- A clean bench's air filter stands against a steel wall with a 1,700 × 520 mm window. One rail carries and centres it from below; an identical one, inverted, keeps it from above.
- Filter: 1,740 × 560 × 69 mm, 8 kg (78 N). Its foam gasket is squeezed to 5 mm, so the filter's back is then 74 mm from the wall. The gasket's inner edge lies 4 mm outside the window when centred.
- The lower rail touches the filter; the upper one is 3 mm above it. Beyond the upper rail's filter side there is 30.8 mm of room, ending in a corner of 2 mm radius at the wall.
- Five clamp bars cross the filter's back at 425 mm pitch. M6 threads, 18 mm beyond each rail's filter side, must draw them towards the wall.
- The filter slides in from the back.
- Dry indoor air. 800 a year.

A leak past the gasket would spoil the clean air, so the rail must place the filter closely and pull it up evenly.

- **Form:** a channel 1,740 mm long and 68 mm deep, with 28 mm flanges. One flange is welded to the wall, the web is the shelf, and the other flange holds the studs. The flanges stay inside the 30.8 mm of room and clear its corner.
- **Depth:** 68 mm ends 6 mm short of the clamped filter's back. The bars therefore press on the filter and never bottom on the rail.
- **Ears:** each end has a 44 mm wide ear reaching 20 mm past the shelf, 3 mm from the filter. Pushed fully to one side, the gasket still clears the window by 1 mm.
- **Sheet:** 3 mm DC01, laser-cut, folded and powder-coated. The studs pull on a flange that stands free, which thinner sheet would let bend more.
- **Studs:** five 6 mm holes take pressed-in M6 studs.

The model, in build123d:

```python
"""Filter rail. Shelf under the filter and keeper over it; its ears centre the filter on the window.

The wall is at z = 0 and the shelf's filter side at y = 0; y points away from the filter, so down on the lower rail.
"""

from build123d import *

T = 1.2
BEND_R = 2                                 # least inside radius of a bend; thicker sheet, like this rail's, takes its own thickness
REVEAL_W = 402
JAMB_W = 62
WINDOW_Y = JAMB_W + REVEAL_W / 2
FRAME_Y = 2 * WINDOW_Y
HEPA_W = 1740
HEPA_H = 560
HEPA_Z, HEPA_PLAY = 1015, 3                # play at each end and above
RAIL_T, RAIL_D, RAIL_LIP, RAIL_STUD = 3, 68, 28, 18
CLAMP_PITCH = 425
UP = (0, 0, 1)
REAR = (0, 1, 0)
RIGHT = (1, 0, 0)


def site(x, y, z, way):
    """A place whose z axis points along way."""
    return Location(Plane((x, y, z), x_dir=(0, way[0], 0) if way[0] else RIGHT, z_dir=way))


def spread(places, points):
    return [place * Pos(*point) for place in places for point in points]


TURNS = [Rot(0, 0, 0), Rot(0, 0, 180)]
FILTER_AT = site(0, FRAME_Y, HEPA_Z, REAR)
FILTER_RAILS = [FILTER_AT * turn * Pos(0, HEPA_H / 2 + play) for turn, play in zip(TURNS, (0, HEPA_PLAY))]
FILTER_STUDS = spread(FILTER_RAILS, [(i * CLAMP_PITCH, RAIL_STUD, RAIL_D) for i in range(-2, 3)])


def folded(plane, points, start, end, t=T, radii=None):
    """Sheet that lies left of a polyline in plane, from start to end along the normal."""
    path = [Vector(p) for p in points]
    lefts = [Vector(UP).cross(b - a).normalized() for a, b in zip(path, path[1:])]
    inner = [p + (m + n) * t / (1 + m.dot(n)) for p, m, n in zip(path, lefts[:1] + lefts, lefts + lefts[-1:])]
    middle = plane.offset((start + end) / 2)
    with BuildPart() as sheet:
        with BuildSketch(middle):
            Polygon(*path, *inner[::-1], align=None)
        extrude(amount=(end - start) / 2, both=True)
        for n, r in enumerate(radii or [max(BEND_R, t)] * (len(path) - 2), 1):
            hollow, ridge = (inner[n], path[n]) if lefts[n - 1].cross(lefts[n]).Z > 0 else (path[n], inner[n])
            for corner, radius in ((hollow, r), (ridge, r + t)):
                fillet(sheet.edges().sort_by_distance(middle.from_local_coords(corner))[0], radius)
    return sheet.part


def pierce(at, places, size):
    """Holes (a diameter) or cut-outs (width, height) at places of the product, in the piece that stands at at."""
    with Locations(*[at.inverse() * place for place in places]):
        if isinstance(size, tuple):
            Box(*size, 8, mode=Mode.SUBTRACT)
        else:
            Cylinder(size / 2, 8, mode=Mode.SUBTRACT)


x = HEPA_W / 2 + HEPA_PLAY + RAIL_T
with BuildPart() as rail:
    add(folded(Plane.YZ, [(RAIL_LIP, RAIL_D), (0, RAIL_D), (0, 0), (RAIL_LIP, 0)], 2 * RAIL_T - x, x - 2 * RAIL_T, RAIL_T))
    add(folded(Plane.XY, [(x, -20), (x, RAIL_T), (-x, RAIL_T), (-x, -20)], 12, RAIL_D - 12, RAIL_T))
    pierce(FILTER_RAILS[0], FILTER_STUDS, 6)

result = rail.part
```
